Our wall charger shows its state as a lit ring round the stop button. This part brings the light forward and also guides the button. Datum: button axis on the sealed lid's face; z outward, mm.

A silicone sheet 1.5 thick lies on the lid and must be clamped all round to seal. It has 7 mm holes at x ±23, where 2.9 mm screws come through from behind and reach z 7.9. Two lamps shine through the sheet at y ±13.5. The outer cover's face is at z 31.5; it is 3 thick with a hole of 26.6.

The button is 22.1 across at its foot and narrows slightly outward. It has a 23.7 flange whose shoulder rests at z 3.8, and it moves 1.1 inward. It must not fall out. Outdoors, −30 to 50 °C, knocks included; 20,000 yearly.

Clear polycarbonate carries the light and survives knocks. Polished mould faces keep it clear. The lamps' centres lie 13.5 mm from the axis and a plain tube's wall above the flange would end at 13.3, so over half the light would pass it by. The tube's foot therefore flares to 32 mm across at the flange, tapering into the tube by z 15. The flare is up to 4.7 mm thick, so the mould's gate is at the flange: the thin tube would set first and leave the flare to sink.

With a polished end, the clear tube would show each lamp as a bright spot, so the mould frosts the end face alone. The polycarbonate itself stays clear, as a diffusing one would lose the light through the tube's sides before it reached the end. Two lamps would still leave most of the ring dark, as each lights about 12 mm of its 75. The button board's designer is therefore asked for eight lamps in place of the two, all alike and evenly spaced at 13.5 mm from the axis, and the lid's designer for a 3.2 mm hole over each. They then stand 9.4 mm apart along the ring, so their light overlaps.

A tube rises from the lid to the cover's face and ends flush at 26 mm across. Its wall is about 2 mm there, and that end is the ring the driver sees. The bore leaves the button roughly 0.25 mm all round. A wider step at the bottom, up to z 3.8, catches the button's flange.

A 3 mm flange spreads the clamping force: a 38 mm disc joined to a 59 × 13 mm slot shape that takes in both screws. Two 7 mm feet pass through the sheet's holes and stand on the lid. They leave 1.2 mm for the 1.5 mm sheet, so it is squeezed by 20% however hard the screws are driven. The screw holes are blind, 9 mm deep in posts 11 mm high, so no water gets in along the threads.

The part in build123d (millimetres):

```python
"""Light guide."""

from math import radians, tan
from build123d import *

DEPTH = 170
WALL = 3
DRAFT = 0.6
SEAM = 138.5
SKIRT = DEPTH - SEAM
STOP_D = 26  # the lit ring; its end face is frosted, all else polished
STOP_FLANGE = 3.8
FLARE_D = 32  # the tube's foot, over lamps 13.5 from the axis
FLARE_TOP = 15
STOP_SCREWS = [(-23, 0), (23, 0)]
CLAMPED = 1.2
CUT = Mode.SUBTRACT


def pegs(places, d, zs, draft=DRAFT):
    """Round bosses or holes, d across at the first level."""
    with BuildPart() as peg:
        with BuildSketch(Plane.XZ):
            Polygon((0, zs[0]), (d / 2, zs[0]), (d / 2 - abs(zs[1] - zs[0]) * tan(radians(draft)), zs[1]), (0, zs[1]), align=None)
        revolve(axis=Axis.Z)
    return [Pos(*place[:2]) * peg.part for place in places]


def guide_flange():
    with BuildSketch() as sketch:
        Circle(19)
        SlotOverall(2 * STOP_SCREWS[1][0] + 13, 13)
    return sketch.sketch


with BuildPart() as guide:
    with BuildSketch(Plane.XY.offset(CLAMPED)):
        add(guide_flange())
    extrude(amount=WALL)
    add(pegs([(0, 0)], STOP_D, (SKIRT, CLAMPED), -DRAFT) + pegs(STOP_SCREWS, 7, (CLAMPED, 11)) + pegs(STOP_SCREWS, 7, (CLAMPED, 0)))
    add(pegs([(0, 0)], FLARE_D, (CLAMPED + WALL, FLARE_TOP), 15))  # leads the lamps' light into the tube
    add(pegs([(0, 0)], STOP_D - 3.4, (CLAMPED, SKIRT)), mode=CUT)
    add(pegs([(0, 0)], STOP_D - 1.8, (CLAMPED, STOP_FLANGE)) + pegs(STOP_SCREWS, 2.5, (0, 9)), mode=CUT)

result = guide.part
```
